A snap-through truss in a swimming robot needs a spring above and below it, 40 a year, working in water of up to 75 °C. Measured forward from the hull's tail and up from its centreline, the spring is anchored in 2.25 mm bores with 1.3 mm mouths at 45.0/13.2 and 65.7/9.6 mm, which run through a hull 12 mm wide, and it spans a window 17.5 mm long and 8 mm wide. It carries two bars on hinges centred at 50.2/12.0 and 59.6/12.0 mm, which swing from 39° one way to 39° the other; as they pass upright they push it out by up to 2.5 mm with about 1.6 N each, and their ends have the same bores and mouths.

The spring must stretch and its hinges must bend, so both can be one piece of rubber. Moulding them together also fixes the hinges' 9.4 mm pitch, which separate pieces would leave to assembly. I use EPDM of 70 Shore A, compression moulded, as it stands hot water.

The strip is 0.8 mm thick and 7 mm wide, which leaves 0.5 mm a side in the window. The hinge necks are also 0.8 mm, and 6 mm wide. Every end is a 1.9 mm bead: it slides freely into its 2.25 mm bore for bonding, yet can't pass the 1.3 mm mouth. The two end beads are 12 mm long, as wide as the hull, and lead the piece in from the side. The front end is moulded with a 50° bend of 7.5 mm radius, so that it reaches its lower anchor unstrained. Inside corners are rounded to 0.4 mm. The mould parts at mid-width, which keeps the strip's cavity only 3.5 mm deep in each half.

CAD program (build123d, mm):

```python
"""Truss support. Support and outer hinges are one moulding, which sets the hinges' pitch and the spring's length.

Its end beads are as long as the hull is wide: they lead it into the bores, and the floats fitted to both sides of the hull then shut them in."""

import math
from build123d import *

LEAD_IN = 0.3
SCATTER = 0.25  # of a sintered size, either way
BAND = 12
WINDOW_REAR = 46.5
WINDOW = 8
NECK, BEAD, HINGE_WIDTH, HINGE_FREE, NECK_FILLET = 0.8, 1.9, 6, 2.7, 0.4  # a neck bends over HINGE_FREE, from lips to lips
KEYHOLE = 2.2
LIP = 0.45
LIP_GAP = NECK + 2 * SCATTER  # as sintered it passes the thickest neck, and stops the smallest bead
BORE = KEYHOLE / 2
LIP_SPREAD = math.degrees(math.asin((LIP_GAP / 2 + LIP) / (BORE + LIP)))
BEAD_AT = HINGE_FREE / 2 + (BORE + LIP) * math.cos(math.radians(LIP_SPREAD))  # from the middle of its hinge
DEAD_CENTRE = 54.9
V_PITCH = 9.4
OFFSET, REACH, INNER_Z = 7, 8.6, 3.4  # a bar's lead and height when fired, and the height of its inner hinge
LEAN = math.degrees(math.atan2(OFFSET, REACH))
BAR = math.hypot(OFFSET, REACH)
SUPPORT_ROOM = 0.5  # at each side of the window and under its front bar, for the support to bulge by 2 mm at dead centre
SUPPORT_WIDTH = WINDOW - 2 * SUPPORT_ROOM
SUPPORT_REAR, SUPPORT_KNEE = (WINDOW_REAR - BORE - LIP, 13.2), (58.5, 13.6)  # x and z of its middle line, from the rear bead
SUPPORT_RADIUS, SUPPORT_BEND, SUPPORT_LUG = 7.5, 50, 2  # it is moulded with its front end curved down under the frame


def support_line():
    """The middle line of the upper support from the side, from bead to bead."""
    with BuildLine() as line:
        flat = Line(SUPPORT_REAR, SUPPORT_KNEE)
        bend = JernArc(flat @ 1, flat % 1, SUPPORT_RADIUS, -SUPPORT_BEND)
        PolarLine(bend @ 1, SUPPORT_LUG, direction=bend % 1)
    return line.wire()


def side_place(x, z, lean, way=1):
    """A place in a side view, its Y leaning aft from upright; way -1 gives its like in the lower half."""
    return Location((x, way * z), 90 - way * (90 - lean))


def support_outline(hinges):
    """The upper support from the side: a strip between two beads, and under it the necks and beads of its outer hinges."""
    line = support_line()
    with BuildSketch() as outline:
        trace(line, line_width=NECK)
        with Locations(line @ 0, line @ 1):
            Circle(BEAD / 2)
        for x in hinges:
            place = side_place(x, INNER_Z + REACH, LEAN) * Pos(0, -BEAD_AT)
            top = line.intersect(place * Edge.make_line((0, 0), (0, BAR)))[0]
            with Locations(place):
                Circle(BEAD / 2)
                Rectangle(NECK, (Vector(top) - place.position).length, align=(Align.CENTER, Align.MIN))
        offset(amount=NECK_FILLET)  # out and back in: this rounds every inside corner
        offset(amount=-NECK_FILLET)
    return outline.sketch


line = support_line()
with BuildPart() as part:
    with Locations(Plane.XZ):
        with Locations(line @ 0, line @ 1):
            Cylinder(BEAD / 2, BAND)
    chamfer(part.edges().filter_by(GeomType.CIRCLE), LEAD_IN)
    extrude(Plane.XZ * support_outline([]), amount=SUPPORT_WIDTH / 2, both=True)
    extrude(Plane.XZ * support_outline([DEAD_CENTRE - V_PITCH / 2, DEAD_CENTRE + V_PITCH / 2]), amount=HINGE_WIDTH / 2, both=True)

result = part.part
```
